- Two of these on one shaft raise a needle platform when a hand lever turns the shaft 40°, from 20° below level to 20° above.
- Lift: at least 4 mm, with 5 mm wanted.
- Shaft 12 mm. Each cam is fixed to it by a 3 mm cross pin.
- Each cam carries a ball-bearing roller, 16 mm across and 5 mm wide, running on top of it.
- Sideways datum: the inner face of the cheek that holds the roller. The roller lies from 0.5 to 5.5 mm; a moving neck begins at 7.5 mm. Beyond that, only a 12 mm radius round the shaft is free.
- In front, 25 mm are free from the shaft's axis.
- Load: 200 N on the pair; allow for all of it on one cam. A brake holds the shaft with 2.0 N·m.
- 120 a year.

An eccentric circle gives the lift and is easy to grind. Four millimetres need a throw of 4 / (2 x sin 20°) = 5.8 mm; above 10 mm, 200 N would overcome the 2.0 N·m brake. The throw is 7.3 mm: 5.0 mm of lift and 200 N x 7.3 mm = 1.5 N·m.

The disc has a radius of 16.5 mm. That leaves 3.2 mm of steel beside the bore at the thinnest place, and its reach of 23.8 mm stays within the 25 mm in front. At 6 mm thick it covers the roller's width and clears the neck by 1 mm.

The pin needs its own length of hub. This is 17 mm across, slim enough to turn under the neck, and 10 mm long.

With all the load on one roller the contact pressure is 0.418 x √(200 x 210,000 / (5 x 5.4)) = 520 MPa, which would dent mild steel. So the cam is milled and bored soft, case hardened, then ground in the bore and on the running face.

The part in OpenSCAD (millimetres):

```openscad
// Lift cam. z = 0 is the disc's face beside the cheek, 0.5 mm from the cheek's inner face; z runs away from the cheek, toward the hub's end.

$fn = 96;

SHAFT_D = 12;
CAM_THROW = 7.3;
CAM_R = 16.5;
CAM_T = 6;
CAM_HUB = 10;
CAM_PIN = CAM_T + CAM_HUB / 2;
HUB_D = 17;
HUB_FILLET = 0.5;
PIN_D = 3;
eps = 0.01;

// Hub with a fillet at its foot, rooted inside the cam disc.
module hub() {
    r = HUB_D / 2;
    rotate_extrude()
        polygon(concat(
            [[0, CAM_T / 2], [r + HUB_FILLET, CAM_T / 2]],
            [for (a = [270 : -7.5 : 180])
                [r + HUB_FILLET + HUB_FILLET * cos(a),
                 CAM_T + HUB_FILLET + HUB_FILLET * sin(a)]],
            [[r, CAM_T + CAM_HUB], [0, CAM_T + CAM_HUB]]
        ));
}

difference() {
    union() {
        translate([CAM_THROW, 0, 0])
            cylinder(h = CAM_T, r = CAM_R);
        hub();
    }

    // Shaft bore
    translate([0, 0, -eps])
        cylinder(h = CAM_T + CAM_HUB + 2 * eps, d = SHAFT_D);

    // Cross pin through the hub
    translate([0, -9, CAM_PIN])
        rotate([-90, 0, 0])
            cylinder(h = 18, d = PIN_D);
}
```
